This shaft carries drive along a robot's forearm, from a spur gear at the rear to an equal one at the front. Zero is the rear bearing's outer face; the front bearing's outer face is at 137 mm.

Both bearings are 10 × 22 × 6 mm and lie between these faces; a spring in front of the rear one, at 6 to 7.5 mm, preloads them. Lip seals for 12 mm run at 8.5 to 11.5 and at 127 to 130 mm. Outside each bearing sits a gear 16 mm long, with a 9 mm bore and a 3 mm keyway, then an M8 × 0.75 nut 5.3 mm high.

The shaft goes in from the front through a 15 mm hole. It carries 0.9 N m at up to 4,600 rpm. Its ends run in lubricant; between the seals it is dry. We need 2,000 a year.

Both ends do the same work, so the shaft is symmetrical and can't be fitted the wrong way round. It is 182 mm long. From each end come the M8 × 0.75 thread, a 9 mm gear seat with its keyway, a 10 mm bearing seat and a 12 mm seal track. The middle is 13 mm, which passes the 15 mm hole.

Each bearing seat is 5.5 mm long for a 6 mm bearing. The ring stands 0.5 mm proud, so the nut clamps gear and bearing firmly against the shoulder.

Torque is no problem: at the keyway 0.9 N m gives less than 15 MPa of shear. The seal lips decide the steel. 16MnCr5 is turned, keyed and carburised, so the tracks are hard. The threads are masked meanwhile, as a case would harden them right through and make them brittle. The seats and the tracks are then ground, the tracks by plunging, so that no spiral marks pump lubricant past the lips.

The part in build123d (millimetres):

```python
"""J6 drive shaft. Z runs forward from its rear end, which lies 22.5 mm behind the brief's zero."""

import math
from functools import cache
from typing import NamedTuple
from build123d import *

COARSE = {3: 0.5, 4: 0.7, 5: 0.8, 6: 1, 8: 1.25, 10: 1.5, 12: 1.75, 16: 2}
CLEARANCE = {3: 3.4, 4: 4.5, 5: 5.5, 6: 6.6, 8: 9, 10: 11, 12: 13.5, 16: 18}
HEAD = {3: 5.5, 4: 7, 5: 8.5, 6: 10, 8: 13, 10: 16, 12: 18, 16: 24}  # ISO 4762
SOCKET = {3: 2.5, 4: 3, 5: 4, 6: 5, 8: 6, 10: 8, 12: 10, 16: 14}
LEAD_IN = 0.5
TAP_RUN_OUT = 3  # pitches of drilled hole under a thread
REAM_RUN_OUT = 0.6
SLIP = 0.02  # clearance of a spigot or keyed seat, taken off the shaft
PRESS = 0.01  # k5 seats of inner rings, M7 bores of pressed outer rings; shoulders carry the thrust
GASKET = 0.4  # oil-proof paper, 0.5 as sold; it is drawn as clamped
GROOVE_W = 2.4
X, Y, Z = Vector(1, 0, 0), Vector(0, 1, 0), Vector(0, 0, 1)
UP, DOWN = (Align.CENTER, Align.CENTER, Align.MIN), (Align.CENTER, Align.CENTER, Align.MAX)
CENTRE = ((0, 0),)


def facing(way, x=0, y=0, z=0):
    """A work plane that looks along one of the six main directions."""
    return Plane((x, y, z), Y if way.X else X, way)


def polar(r, angle):
    return r * math.cos(math.radians(angle)), r * math.sin(math.radians(angle))


def circle_of(d, count, start=0):
    return tuple(polar(d / 2, start + 360 * k / count) for k in range(count))


def both_sides(points):
    """An outline from its upper half."""
    return (*points, *((u, -v) for u, v in reversed(points) if v))


def outline(points, radius=0, plane=Plane.XY, inset=0):
    """A polygon with round corners on a plane; inset draws it that much smaller all round."""
    if sum(a[0] * b[1] - a[1] * b[0] for a, b in zip(points, (*points[1:], points[0]))) < 0:
        points = points[::-1]
    corners = [Vector(p) for p in points]
    normals = [Z.cross(b - a).normalized() for a, b in zip(corners, corners[1:] + corners[:1])]
    corners = [c + (m + n) * (inset / (1 + m.dot(n))) for c, m, n in zip(corners, normals[-1:] + normals, normals)]
    face = Face(Wire.make_polygon(corners))
    return plane * (face.fillet_2d(max(radius - inset, 1), face.vertices()) if radius else face)


def brick(x, y, z):
    return Solid.make_box(x[1] - x[0], y[1] - y[0], z[1] - z[0], Plane((x[0], y[0], z[0])))


class Fine(float):
    """The major diameter of a fine or pipe thread, with its pitch."""

    def __new__(cls, d, pitch=1):
        thread = super().__new__(cls, d)
        thread.pitch = pitch
        return thread


def pitch_of(d):
    return d.pitch if isinstance(d, Fine) else COARSE[d]


class Cut(NamedTuple):
    """A machined feature, its mouth on the plane. Kinds: drill, tap, sink (flat bottom), bore, fit (H7), seat (H7 with a lead-in),
    deep (drilled flat, then finished H7 to a square shoulder), ream, groove (for an O-ring of bore d), slot (d wide, round about its two points), and pocket or face, whose points are an outline with corners of diameter d; round clears such an outline and leaves a spigot of diameter d."""
    kind: str
    plane: Plane
    d: float
    depth: float
    points: tuple = CENTRE

    @property
    def mouths(self):
        return [self.plane.from_local_coords(p) for p in self.points]

    def within(self, place):
        """The same feature, seen from a piece that stands at that place."""
        return self._replace(plane=Plane(place.inverse() * self.plane.location))


def tap_drill(d):
    return round(d - pitch_of(d), 1)


def ream_drill(d):
    return round(d - (0.2 if d < 13 else 0.5), 1)


def machine(cuts):
    """Takes the machined features off the part that is being built."""
    for cut in cuts:
        r, depth = cut.d / 2, cut.depth
        if cut.kind == "round":
            extrude(cut.plane * Face(outline(cut.points).outer_wire(), [Wire.make_circle(r)]), depth, -cut.plane.z_dir, mode=Mode.SUBTRACT)
            continue
        if cut.kind == "slot":
            with BuildSketch(cut.plane) as slot:
                SlotCenterPoint((Vector(cut.points[0]) + Vector(cut.points[1])) / 2, cut.points[1], cut.d)
            extrude(slot.sketch, depth, -cut.plane.z_dir, mode=Mode.SUBTRACT)
            continue
        if cut.kind in ("pocket", "face"):
            air = 1 if cut.kind == "face" else 0
            extrude(outline(cut.points, r, cut.plane.offset(air)), depth + air, -cut.plane.z_dir, mode=Mode.SUBTRACT)
            continue
        wall = [(r + LEAD_IN, 0), (r, -LEAD_IN), (r, -depth)] if cut.kind == "seat" else [(r, 0), (r, -depth)]
        if cut.kind in ("tap", "ream"):
            core, deeper = (tap_drill(cut.d), TAP_RUN_OUT * pitch_of(cut.d)) if cut.kind == "tap" else (ream_drill(cut.d), REAM_RUN_OUT)
            wall += [(core / 2, -depth), (core / 2, -depth - deeper)]
        side = r + GROOVE_W if cut.kind == "groove" else 0
        tool = Solid.revolve(outline([(side, 0), *wall, (side, wall[-1][1])], plane=Plane.XZ), 360, Axis.Z)
        with Locations(cut.plane), Locations(*cut.points):
            add(tool, clean=False, mode=Mode.SUBTRACT)


class Bolting(NamedTuple):
    """A set of socket screws: the plane their heads bear on, their places, size and length, and the thickness they clamp."""
    plane: Plane
    points: tuple
    m: float
    length: float
    grip: float
    button: bool = False  # ISO 7380 heads

    def through(self, start=0, end=None):
        return Cut("drill", self.plane.offset(-start), CLEARANCE[self.m], (end or self.grip) - start, self.points)

    def sunk(self, depth, washer=0):
        return Cut("sink", self.plane.offset(depth), HEAD[self.m] + 1, depth + washer, self.points)

    def tapped(self, depth=None):
        return Cut("tap", self.plane.offset(-self.grip), self.m, depth or self.length - self.grip + 2 * pitch_of(self.m), self.points)

    def within(self, place):
        """The same screws, seen from a piece that stands at that place."""
        return self._replace(plane=Plane(place.inverse() * self.plane.location))

    def places(self, frame):
        return [frame * self.plane.location * Pos(*p) for p in self.points]

    def screws(self, *frames):
        return [place * (make_button_screw if self.button else make_screw)(self.m, self.length) for frame in frames for place in self.places(frame)]


class Turned(NamedTuple):
    """A round piece along z from 0: (diameter, length) of each step, outside and inside."""
    outside: tuple
    inside: tuple = ()
    edge: float = 0.4

    @property
    def length(self):
        return sum(length for _, length in self.outside)

    def span(self, step):
        start = sum(length for _, length in self.outside[:step])
        return start, start + self.outside[step][1]

    def line(self, inner=False):
        """(radius, z) along the outside or the bore, every outer corner chamfered."""
        steps, way, z, points = self.inside if inner else self.outside, -1 if inner else 1, 0, []
        for k, (d, length) in enumerate(steps):
            low, high = (self.edge if not 0 <= n < len(steps) else max(min(self.edge, way * (d - steps[n][0]) / 4), 0) for n in (k - 1, k + 1))
            points += [(d / 2 - way * low, z), (d / 2, z + low), (d / 2, z + length - high), (d / 2 - way * high, z + length)]
            z += length
        return list(dict.fromkeys(points)) or [(0, 0), (0, self.length)]

    def section(self):
        return outline(self.line() + self.line(True)[::-1], plane=Plane.XZ)


def oblong(u, v):
    return (u[0], v[0]), (u[1], v[0]), (u[1], v[1]), (u[0], v[1])


def hex_socket(z, across, depth):
    extrude(outline(circle_of(across / math.cos(math.pi / 6), 6), plane=Plane.XY.offset(z)), depth, -Z, mode=Mode.SUBTRACT)


@cache
def make_screw(m, length):
    with BuildPart() as screw:
        revolve(Pos(Z=-length) * Turned(((m, length), (HEAD[m], m)), edge=m / 20).section(), Axis.Z)
        hex_socket(m, SOCKET[m], 0.55 * m)
    return screw.part


@cache
def make_button_screw(m, length):
    rim, height = 0.95 * m, 0.55 * m
    with BuildPart() as screw:
        with BuildSketch(Plane.XZ):
            with BuildLine():
                side = Polyline((0.4 * m, height), (0, height), (0, -length), (m / 2, -length), (m / 2, 0), (rim, 0), (rim, 0.15 * height))
                RadiusArc(side @ 0, side @ 1, 1.2 * m)
            make_face()
        revolve(axis=Axis.Z)
        hex_socket(height, 0.625 * m, 0.6 * height)
    return screw.part


class Key(NamedTuple):
    """DIN 6885: shaft diameter, width and height of the key, and the hub's keyway from the axis."""
    shaft: float
    width: float
    hub: float

    @property
    def floor(self):
        return self.shaft / 2 - 0.6 * self.width


KEY_9 = Key(9, 3, 5.9)
KEY_L = 10
NUT_M = Fine(8, 0.75)
STUD_L, KEY_SEAT_L = 9, 14


def key_seat(z, key=KEY_9):
    """The keyway of a gear seat, on +x."""
    return Cut("pocket", facing(X, key.shaft / 2 + PRESS, 0, z), key.width - 0.02, key.shaft / 2 + PRESS - key.floor, oblong((-key.width / 2, key.width / 2), (-KEY_L / 2, KEY_L / 2)))


class Ring(NamedTuple):
    """Bore, outside diameter and width of a bearing, seal or washer."""
    bore: float
    od: float
    width: float

    def __str__(self):
        return f"{self.bore} x {self.od} x {self.width}"


def add_round_socket(mouth, d):
    """The socket of a sealed round plug."""
    with Locations(mouth):
        Cylinder(d / 2, 12, align=DOWN)
        Cylinder(d / 2 - 1.5, 2, align=DOWN, mode=Mode.SUBTRACT)


def add_socket(mouth, across, along):
    """The socket of a keyed plug."""
    with Locations(mouth):
        Box(across, along, 10, align=DOWN)
        Box(across - 3, along - 3, 2, align=DOWN, mode=Mode.SUBTRACT)


class Servo(NamedTuple):
    """An AC servo motor with shaft seal, brake and absolute encoder: flange on z = 0, shaft along +z."""
    frame: float
    length: float
    spigot: tuple
    circle: float
    m: float
    flange: float
    key: Key
    shoulder: float
    seat: float  # length of the hub that it takes
    end_m: float
    plugs: tuple  # kind and size of the power and the encoder plug
    socket_angle: float = 0  # where its sealed sockets look; without, compact ones are sunk into one corner and look along y

    @property
    def parts(self):
        """z of the stator's, the brake's and the encoder's rear face."""
        return -round(0.6 * self.length), -round(0.8 * self.length), -self.length

    @property
    def small(self):
        return self.frame < 80

    @property
    def sockets(self):
        """Mouths of the power and the encoder socket."""
        levels = [(a + b) / 2 for a, b in zip(self.parts, self.parts[1:])]
        if not self.socket_angle:
            return [facing(Y, -0.3 * self.frame, self.frame / 3, z) for z in levels]
        return [Plane(Rot(Z=self.socket_angle) * facing(X, self.frame / 2 - 1.5, 0, z).location) for z in levels]

    def add_socket(self, k):
        mouth, size = self.sockets[k], self.plugs[k][1]
        if self.socket_angle:
            add_round_socket(mouth, size)
        else:
            with Locations(mouth):
                Box(size, self.length, self.frame, align=UP, mode=Mode.SUBTRACT)
            add_socket(mouth, size, 10.5)

    @property
    def fixing(self):
        return Cut("drill", Plane.XY, CLEARANCE[self.m], self.flange, circle_of(self.circle, 4, 45))

    @property
    def end_hole(self):
        return Cut("tap", facing(Z, z=self.shoulder + self.seat - 0.5), self.end_m, 3 * self.end_m)

    def bolting(self, place):
        """The screws through the flange; a small motor sits on a gasket."""
        return Bolting(Plane(place * facing(-Z, z=-self.flange).location), self.fixing.points, self.m, {5: 12, 6: 20, 8: 25}[self.m], self.flange + GASKET * self.small)

    def octagon(self, z, less=0):
        half = self.frame / 2 - less
        return outline(both_sides(((half, 0.42 * half), (0.42 * half, half), (-0.42 * half, half), (-half, 0.42 * half))), 3, Plane.XY.offset(z))


SMALL = Servo(60, 88, (50, 3), 70, 5, 6, KEY_9, 4, 16, 4, (("Mini-Fit 2x3", 17), ("Micro-Fit 2x4", 17)))  # in the forearm's sealed room
HUB_L, TEETH_L = 8, 8
GEAR_L = HUB_L + TEETH_L
MOTOR_WALL = 12  # plates and walls that carry a small motor
KEY_Z = STUD_L + KEY_SEAT_L / 2  # the key of each shaft, from its threaded end
JOINT_X = 460  # forearm to wrist
SHAFT_BEARING = Ring(10, 22, 6)
SHAFT_SEAL = Ring(12, 18, 3)
SHAFT_END = ((NUT_M, STUD_L), (KEY_9.shaft - SLIP, KEY_SEAT_L), (SHAFT_BEARING.bore + PRESS, SHAFT_BEARING.width - 0.5))
J6_CASE_X = (307, 334.5)
J6_CASE_FLOOR = J6_CASE_X[0] - MOTOR_WALL + SMALL.shoulder + HUB_L + GEAR_L
SEAL_TRACK = (SHAFT_SEAL.bore, 7)
DRIVE_SHAFT = Turned((*SHAFT_END, SEAL_TRACK, (13, JOINT_X - J6_CASE_FLOOR - 2 * (SHAFT_BEARING.width + SEAL_TRACK[1])), SEAL_TRACK, *SHAFT_END[::-1]), edge=0.3)
DRIVE_SHAFT_CUTS = [key_seat(KEY_Z), key_seat(DRIVE_SHAFT.length - KEY_Z)]
shape = DRIVE_SHAFT
cuts = DRIVE_SHAFT_CUTS
teeth = None
key = None

with BuildPart() as piece:
    revolve(shape.section(), Axis.Z)
    machine(cuts)
    if teeth:
        teeth.hob()
    if key:
        add(brick((0, key.hub), (-key.width / 2, key.width / 2), (0, shape.length)), mode=Mode.SUBTRACT)

result = piece.part
```
